Floor of an upright air duct in a portable chiller. It carries the heat-exchanger core and the foot of a removable air grille.

Datum: x = 0 midway between the duct walls, positive to the right as one looks from the fan plate to the grille, y = 0 at the fan plate, positive towards the grille, z = 0 at the top face.

- Duct walls: inner faces at x = ±67; M4 screws through them at y = 52 and 127, z = −10.
- Cable grommet in each wall, 17 mm across, at y = 84, z = −13.
- Core: two 8 mm sink edges at x = ±14, y = 41 to 141; M4 screws from below at (14, 106) and (−14, 76). Jerked, it presses with 80 N.
- Grille: inner face at y = 155.5. Two tongues, 24 wide and 1.5 thick, enter at x = ±35, y = 144, raked 30° inwards. It must lean out 17° before it is drawn off, and not fall further.
- Case floor: z = −27.
- Yearly need: 1,500.

A flat floor with four ears does this, so it is one laser-cut and folded piece of 1.5 mm 5052 aluminium. With 40 N on each sink line, 53 mm from the wall, the bending stress under the sinks is 2,120 N mm / 35.7 mm³ = 59 MPa, far below yield.

The ears are 26 mm wide and fold down 18 mm. They leave the space between them free for the cable grommets and hold 5.4 mm holes for clinch nuts, because no spanner reaches between the walls below the floor.

The grille slots are 4 mm wide. Upright, a tongue takes 2.6 mm of that. Leaned 17° it stands at 47° and takes 1.5/cos 47° + 1.5 × tan 47° = 3.8 mm; at 20° it would need 4.1 mm, so it cocks and holds the grille. The slots are 24.8 mm long, 0.4 mm free at each end. The front edge runs to y = 155, so that the grille's foot can rest on it.

The model, in FreeCAD:

```python
"""Shelf, in the chiller's coordinates X, Y, Z. The brief's are x = 102 - X, y = 57 - Y, z = Z - 38."""

from math import cos, radians, tan

import FreeCAD as App
import Part
from FreeCAD import Vector

REAR, UP = Vector(1, 0, 0), Vector(0, 0, 1)
BOTH = (-1, 1)
T = 1.5
BEND_R = 1.5
RELIEF = 4
PLAY = 0.2
FLANGE, TAB_W, SCREW_IN = 18, 26, 10
M4_HOLE = 4.8
M4_CLINCH = 5.4
CORE_X = 102
DUCT_HALF = 67
TONGUE_X = 35
TONGUE_Y = -87
TONGUE_W = 24
TONGUE_RAKE = radians(30)
TONGUE_SLOT = 4
SHELF_Z, SHELF_Y, FAN_Y = 38, -98, 57
CORE_Y = -34
PLATE_T = 9.5
LID_T = 2.5
MODULE_T = 4
SINK_T = 8
MOUNT_Y = 15
COLD_HALF = (PLATE_T + LID_T) / 2
WALL_X = {s: CORE_X + s * (DUCT_HALF + T) for s in BOTH}

LOW_TABS = (-70, 5)
SHELF_SCREWS = {s: [Vector(WALL_X[s], y, SHELF_Z - SCREW_IN) for y in LOW_TABS] for s in BOTH}
SINK_MID = COLD_HALF + MODULE_T + SINK_T / 2
CORE_SCREWS = [Vector(CORE_X + s * SINK_MID, CORE_Y + s * MOUNT_Y, SHELF_Z - T) for s in BOTH]


def flange(sheet, corner, s, width, height=FLANGE):
    """Folds a flange between two reliefs; corner is the middle of its outer edge."""
    relief = block((corner.x - RELIEF, corner.x + RELIEF),
                   (corner.y - width / 2 - RELIEF, corner.y + width / 2 + RELIEF),
                   (corner.z - T, corner.z))

    def at(out, down):
        return corner + Vector(s * out, -width / 2, -down)

    outer = BEND_R + T

    def bend(radius):
        """The middle of an arc of the bend."""
        reach = radius * cos(radians(45))
        return at(reach - outer, outer - reach)

    section = Part.Wire([
        Part.makeLine(at(-RELIEF, 0), at(-outer, 0)),
        Part.Arc(at(-outer, 0), bend(outer), at(0, outer)).toShape(),
        Part.makeLine(at(0, outer), at(0, height)),
        Part.makeLine(at(0, height), at(-T, height)),
        Part.makeLine(at(-T, height), at(-T, outer)),
        Part.Arc(at(-T, outer), bend(BEND_R), at(-outer, T)).toShape(),
        Part.makeLine(at(-outer, T), at(-RELIEF, T)),
        Part.makeLine(at(-RELIEF, T), at(-RELIEF, 0)),
    ])
    strip = Part.Face(section).extrude(Vector(0, width, 0))
    return sheet.cut(relief).fuse(strip).removeSplitter()


def block(x, y, z):
    """A box between limits."""
    return Part.makeBox(*(abs(b - a) for a, b in (x, y, z)), Vector(min(x), min(y), min(z)))


def holes(sheet, places, way, d, depth=3 * T):
    return sheet.cut([Part.makeCylinder(d / 2, depth, p, way) for p in places])


shelf = block((CORE_X - DUCT_HALF, CORE_X + DUCT_HALF), (SHELF_Y, FAN_Y - PLAY), (SHELF_Z - T, SHELF_Z))
for s in BOTH:
    for y in LOW_TABS:
        shelf = flange(shelf, Vector(CORE_X + s * DUCT_HALF, y, SHELF_Z), s, TAB_W)
    shelf = holes(shelf, SHELF_SCREWS[s], REAR * -s, M4_CLINCH)
    slot_x = CORE_X + s * TONGUE_X
    slot_y = TONGUE_Y + T * tan(TONGUE_RAKE) + PLAY
    slot_w = TONGUE_W + 0.8
    shelf = shelf.cut(block((slot_x - slot_w / 2, slot_x + slot_w / 2),
                            (slot_y - TONGUE_SLOT / 2, slot_y + TONGUE_SLOT / 2),
                            (SHELF_Z - T, SHELF_Z)))
shelf = holes(shelf, CORE_SCREWS, UP, M4_HOLE)

result = shelf.removeSplitter()
Part.show(result)
```
